- The lower, moving stage of a robot's vertical arm. Datum: its lower end and middle line.
- Two rails, 23 mm wide and 84 mm apart, with M6 screws at 60 mm pitch, lie on one wide face. Guide blocks pass from 23 to 1,390 mm up.
- A belt joint, 80 mm long, sits between the rails at 1,436 mm. Its screws must be driven from the far side.
- A striker, 160 mm tall, stands on one narrow face with its underside at 1,430 mm, and takes 28 kN upward, 57 mm off the middle line toward the rails' side.
- Wrist and load, about 75 kg, hang 260 mm below the lower end and accelerate sideways at 5 m/s². At full travel the lowest block is 1,075 mm up.
- A hose bundle, 25 x 17 mm, runs inside, in at 1,331 mm and out at 43 mm.
- A cap on the upper end and the wrist's foot on the lower end take four M6 screws each, 68 x 128 mm apart. A cover on the other wide face takes four M5, 102 x 62 mm apart round the hoses' inlet; a switch strip on the other narrow face takes three M4, at 353, 503 and 653 mm.
- Low mass matters; 40 a year.

The striker's top fixes the length at 1,590 mm. A closed tube is stiff, light and hides the hoses, and 64 m a year is enough for an extrusion in 6063-T6.

It measures 80 x 150 mm. The wide walls are 12 mm, two diameters of thread for the rails' M6 screws. At full travel 75 x 5 = 375 N on 1,335 mm bends it by about 1 mm. The narrow walls are 9 mm, and two 16 mm pins, 84 mm apart, bring the striker's 28 kN in. It acts 49 mm beside them, so each bears 14 kN upward and 28 x 49 / 84 = 16.3 kN sideways, together 21.5 kN: 149 MPa on the wall, below the alloy's yield of about 170 MPa.

Extruded faces are not straight enough for rails, so each wide face has a 2 mm pad to mill off. On the rails' side a ledge stays, 53.5 mm off the middle, and sets one rail straight. Two 15 mm holes opposite the belt joint let its M8 screws in. The hoses pass through 32 mm holes.

The model, in FreeCAD:

```python
"""Second stage."""

import FreeCAD as App
import Part
from FreeCAD import Vector
import math

X, Y, Z = Vector(1, 0, 0), Vector(0, 1, 0), Vector(0, 0, 1)
SIDES = (-1, 1)


def row(middle, pitch, count):
    return [middle + pitch * (k - (count - 1) / 2) for k in range(count)]


def grid(across, along, z=0):
    return [Vector(i * across / 2, j * along / 2, z) for i in SIDES for j in SIDES]


PITCH = {6: 1}
CLEAR = {8: 9}
CORE = {6: 5}
COUNTERBORE = {8: 15}
STOUT_PIN_D = 16
GUIDE_W, GUIDE_PITCH, GUIDE_SCREW = 23, 60, 6
PLATE_T = 25
ANCHOR_SCREW_L = 55
PLATEN = ANCHOR_SCREW_L - PLATE_T  # height of the face that the robot is bolted to; the tips of its bolts lie at the robot's z = 0
STAGE_W, STAGE_D, STAGE_L, STAGE_R, STAGE_WALLS, CAP_T, ARM_TOP = 80, 150, 1590, 4, (12, 9), 8, PLATEN + 2460
STAGE_PAD = 2
STAGE_TOP = ARM_TOP - CAP_T
STAGE_BOTTOM = STAGE_TOP - STAGE_L
ARM_RAIL_L = 1580
ARM_GAUGE = 84
RAIL_LEDGE = (ARM_GAUGE + GUIDE_W) / 2
RAIL_BED = (-RAIL_LEDGE, RAIL_LEDGE + 2)
BUMPER_L = 160
BUMPER_X = 8
BUMPER_SCREW_PITCH = 66
BUMPER_PIN_PITCH = 84
BELT_PITCH = 10
CHEEK_SLOT = (54, 64)
CLAMP_Z = STAGE_L - CHEEK_SLOT[1] - 9 * BELT_PITCH
CAP_HOLES = (STAGE_W - STAGE_WALLS[0], 128)
COVER_Z = 2278 - STAGE_BOTTOM
COVER_HOLES = [(24, -24), (24, -86), (126, -24), (126, -86)]
HOSE_IN_Z, HOSE_OUT_Z, HOSE_HOLE = 2223, 935, 32
STRIP_X, STRIP_Z = 18, 1405 - STAGE_BOTTOM
ARM_FOOT_T = 18


def rounded(w, d, r, right=()):
    """A rectangle with round corners; its right side runs through the given points."""
    x, y = w / 2, d / 2
    c = r * (1 - math.sqrt(0.5))
    edges = [Part.Arc(Vector(x - r, -y, 0), Vector(x - c, c - y, 0), Vector(x, r - y, 0)).toShape()]
    edges += Part.makePolygon([Vector(x, r - y, 0), *right, Vector(x, y - r, 0)]).Edges
    edges.append(Part.Arc(Vector(x, y - r, 0), Vector(x - c, y - c, 0), Vector(x - r, y, 0)).toShape())
    edges.append(Part.makeLine(Vector(x - r, y, 0), Vector(r - x, y, 0)))
    edges.append(Part.Arc(Vector(r - x, y, 0), Vector(c - x, y - c, 0), Vector(-x, y - r, 0)).toShape())
    edges.append(Part.makeLine(Vector(-x, y - r, 0), Vector(-x, r - y, 0)))
    edges.append(Part.Arc(Vector(-x, r - y, 0), Vector(c - x, c - y, 0), Vector(r - x, -y, 0)).toShape())
    edges.append(Part.makeLine(Vector(r - x, -y, 0), Vector(x - r, -y, 0)))
    return Part.Face(Part.Wire(edges))


def bores(points, d, down):
    """Holes through one wall, from points on its outer face."""
    return [Part.makeCylinder(d / 2, 20, point - down, down) for point in points]


def tapped_blind(points, d, length, down):
    """Threads for screws whose heads bear at the points, each with the tap drill's run-out and point below it."""
    depth = length + 2 * PITCH[d]
    drilled = depth + 3 * PITCH[d]
    core = CORE[d]
    holes = []
    for point in points:
        holes.append(Part.makeCylinder(d / 2, depth, point, down))
        holes.append(Part.makeCylinder(core / 2, drilled, point, down))
        holes.append(Part.makeCone(core / 2, 0, 0.3 * core, point + down * drilled, down))
    return holes


# The extrusion, with what the rail bed leaves of the pad on its wide face
face_x, pad_x, pad_y = STAGE_W / 2, STAGE_W / 2 + STAGE_PAD, STAGE_D / 2 - STAGE_R
pads = [
    Vector(pad_x, -pad_y, 0),
    Vector(pad_x, RAIL_BED[0], 0),
    Vector(face_x, RAIL_BED[0], 0),
    Vector(face_x, RAIL_BED[1], 0),
    Vector(pad_x, RAIL_BED[1], 0),
    Vector(pad_x, pad_y, 0),
]
stage = rounded(STAGE_W, STAGE_D, STAGE_R, pads).extrude(Z * STAGE_L)
stage = stage.cut(rounded(STAGE_W - 2 * STAGE_WALLS[0], STAGE_D - 2 * STAGE_WALLS[1], 0.5).extrude(Z * STAGE_L))

near, far = -STAGE_D / 2, STAGE_D / 2
bumper_z = STAGE_L - BUMPER_L / 2
holes = []

# Belt clamp screws, and holes in the opposite wall, through which they are put in and driven
clamp_rows = row(CLAMP_Z, 30, 2)
holes += bores([Vector(face_x, 0, z) for z in clamp_rows], CLEAR[8], -X)
holes += bores([Vector(-face_x, 0, z) for z in clamp_rows], COUNTERBORE[8], X)

# Hoses
holes += bores([Vector(-face_x, 0, HOSE_IN_Z - STAGE_BOTTOM)], HOSE_HOLE, X)
holes += bores([Vector(0, near, HOSE_OUT_Z - STAGE_BOTTOM)], HOSE_HOLE, Y)

# Rails, strip and cover
rail_count = int((ARM_RAIL_L - 2 * GUIDE_SCREW) // GUIDE_PITCH) + 1
rail_rows = row(STAGE_L / 2, GUIDE_PITCH, rail_count)
holes += bores([Vector(face_x, side * ARM_GAUGE / 2, z) for side in SIDES for z in rail_rows], GUIDE_SCREW, -X)
holes += bores([Vector(STRIP_X, near, STRIP_Z + z) for z in row(-10, 150, 3)], 4, Y)
holes += bores([Vector(-face_x, near + y, COVER_Z + z) for y, z in COVER_HOLES], 5, X)

# Bumper screws and pins
holes += bores([Vector(BUMPER_X, far, z) for z in row(bumper_z, BUMPER_SCREW_PITCH, 3)], 10, -Y)
holes += bores([Vector(BUMPER_X, far, z) for z in row(bumper_z, BUMPER_PIN_PITCH, 2)], STOUT_PIN_D, -Y)

# Cap and foot
holes += tapped_blind(grid(*CAP_HOLES, STAGE_L + CAP_T), 6, 20, -Z)
holes += tapped_blind(grid(*CAP_HOLES, 7 - ARM_FOOT_T), 6, 25, Z)

stage = stage.cut(holes).removeSplitter()

result = stage
Part.show(result)
```
